This shaft carries a generator's rotor at 1,500 rpm and takes 1,850 N m from the engine. Along z from the engine's housing face, discs support it at -23 mm through a keyed hub (bore 90, key 25 x 14 x 70) whose back is at 70 mm; a fan of bore 106.1 follows directly. A 240 kg pole wheel, bore 95, fills 300 to 650 mm. A 70 x 150 x 35 bearing starts at 795, an exciter armature of bore 60 and length 60 at 880, and a rectifier carrier of bore 50 and length 20 at 975. Two field leads, 13.5 mm across in their sleeve, run from the rectifier past the bearing to the pole wheel. 200 a year.

C45 bar is turned between centres and ground on five seats. From a 106 mm collar, which also centres the fan, the diameters fall rearward: 95, 82, 70, 67, 60, 50. Each part slides over the later seats and stops at its own shoulder; the hub comes from the front. The seats are 0.02 to 0.08 mm oversize for press or shrink fits, with reliefs for the grinding wheel.

Torque gives 13 MPa in the 90 mm seat, before the keyway's notch effect. Stiffness matters more: even at 82 mm throughout, the pole wheel would sag the shaft only about 0.06 mm.

The bearing's ring blocks the outside, so the leads run inside. A 22 mm bore from the rear end meets a 60 x 20 mm slot centred at z = 735, between pole wheel and bearing. The leads bend over the bore's rear mouth and over the edge where it meets the slot, and could chafe through their insulation if these were sharp. So the mouth has a radius of 3 mm and the inner edge one of 1 mm, both smoothed. The bore keeps its full width to 3 mm past the slot's front end, so that the inner edge is one loop, rounded all the way. A circlip groove behind the bearing holds its inner ring.

CAD program (build123d, mm):

```python
"""Rotor shaft. Hub, pole wheel, bearing, armature and rectifier are shrunk on. The field's leads pass the bearing through its bore."""

from math import radians, tan
from build123d import *

Z = Vector(0, 0, 1)
CUT = Mode.SUBTRACT
HUB_END = 70
HUB_SEAT = 90
KEY_W = 25
KEY_L = 70
KEY_SINK = 9
KEY_Z = 26
CORE_Z = 300
CORE_L = 350
CORE_SEAT = 95
BEARING_Z = 795
BEARING_BORE = 70
BEARING_W = 35
CIRCLIP_GROOVE = (67, 2.65)
COLLAR_D = 106
NECK_D = 82
LEAD_BORE = 22
LEAD_SLOT = (60, 20)
LEAD_SLOT_Z = 735
LEAD_BORE_Z = LEAD_SLOT_Z - LEAD_SLOT[0] / 2 - 3  # full width under the whole slot, so that their edge is one smooth loop
LEAD_MOUTH_R = 3  # the leads bend over this edge and the next
LEAD_EDGE_R = 1
EXCITER_Z = 880
EXCITER_SEAT = 60
RECTIFIER_Z = 975
RECTIFIER_SEAT = 50
RECTIFIER_T = 20
SHAFT_ENDS = (-15, RECTIFIER_Z + RECTIFIER_T + 3)
SHAFT_SEATS = [  # ground diameter with its interference, shoulder, open end
    (HUB_SEAT + 0.08, HUB_END, SHAFT_ENDS[0]),
    (CORE_SEAT + 0.08, CORE_Z, CORE_Z + CORE_L + 10),
    (BEARING_BORE + 0.02, BEARING_Z, BEARING_Z + BEARING_W + 10),
    (EXCITER_SEAT + 0.06, EXCITER_Z, RECTIFIER_Z),
    (RECTIFIER_SEAT + 0.08, RECTIFIER_Z, SHAFT_ENDS[1]),
]


def outline(points, r=0):
    """A polygon. A third number gives that corner a radius of its own."""
    with BuildSketch() as sketch:
        Polygon(*(corner[:2] for corner in points), align=None)
        if r:
            fillet(sketch.vertices(), r)
        for x, y, *own in points:
            if own:
                fillet(sketch.vertices().sort_by_distance((x, y, 0))[0], *own)
    return sketch.sketch


def turned(profile, at=(0, 0, 0), way=Z, mode=Mode.ADD, r=0):
    """Revolves a closed profile of (radius, height)."""
    frame = Plane(origin=at, z_dir=way).location * Plane.XZ.location
    revolve(frame * outline(profile, r), Axis(at, way), mode=mode)


def shaft_profile(stock=0):
    """Each seat has a relief at its shoulder and a lead-in at its open end. stock: what the lathe leaves for grinding."""

    def seat(d, shoulder, end):
        way, r = 1 if end > shoulder else -1, d / 2
        return [(r - 0.4, shoulder), (r - 0.4, shoulder + 2 * way), (r + stock, shoulder + (3 + stock / 0.4) * way), (r + stock, end - 3 * (1 + stock / 0.8) * way), (r - 0.8, end)][::way]

    hub, core, bearing, exciter, rectifier = (seat(*sizes) for sizes in SHAFT_SEATS)
    top, floor, z = bearing[2][0], CIRCLIP_GROOVE[0] / 2, BEARING_Z + BEARING_W  # groove for a circlip DIN 471, 70
    bearing[3:3] = [(top, z), (floor, z), (floor, z + CIRCLIP_GROOVE[1]), (top, z + CIRCLIP_GROOVE[1])]
    collar = [(COLLAR_D / 2 - 1, HUB_END), (COLLAR_D / 2, HUB_END + 1), (COLLAR_D / 2, CORE_Z)]
    neck = [(NECK_D / 2, core[-1][1] + 10), (NECK_D / 2, BEARING_Z)]
    waist = [(floor, bearing[-1][1] + 2), (floor, EXCITER_Z)]
    return [*hub, *collar, *core, *neck, *bearing, *waist, *exciter, *rectifier]


with BuildPart() as part:
    turned([(0, SHAFT_ENDS[0]), *shaft_profile(), (0, SHAFT_ENDS[1])])
    for size, z, floor in (((KEY_L, KEY_W), KEY_Z, HUB_SEAT / 2 - KEY_SINK), (LEAD_SLOT, LEAD_SLOT_Z, 0)):
        with BuildSketch(Plane.XZ.offset(-floor)), Locations((0, z)):
            SlotOverall(*size, rotation=90)
        extrude(amount=-COLLAR_D / 2, mode=CUT)
    turned([(0, LEAD_BORE_Z - LEAD_BORE / 2 / tan(radians(59))), (LEAD_BORE / 2, LEAD_BORE_Z), (LEAD_BORE / 2, SHAFT_ENDS[1]), (0, SHAFT_ENDS[1])], mode=CUT)
    fillet(part.edges().filter_by_position(Axis.Y, 1, LEAD_BORE / 2 + 1), LEAD_EDGE_R)  # where the bore meets the slot
    fillet(part.edges().group_by(Axis.Z)[-1].sort_by(SortBy.LENGTH)[0], LEAD_MOUTH_R)  # the bore's rear mouth

result = part.part
```
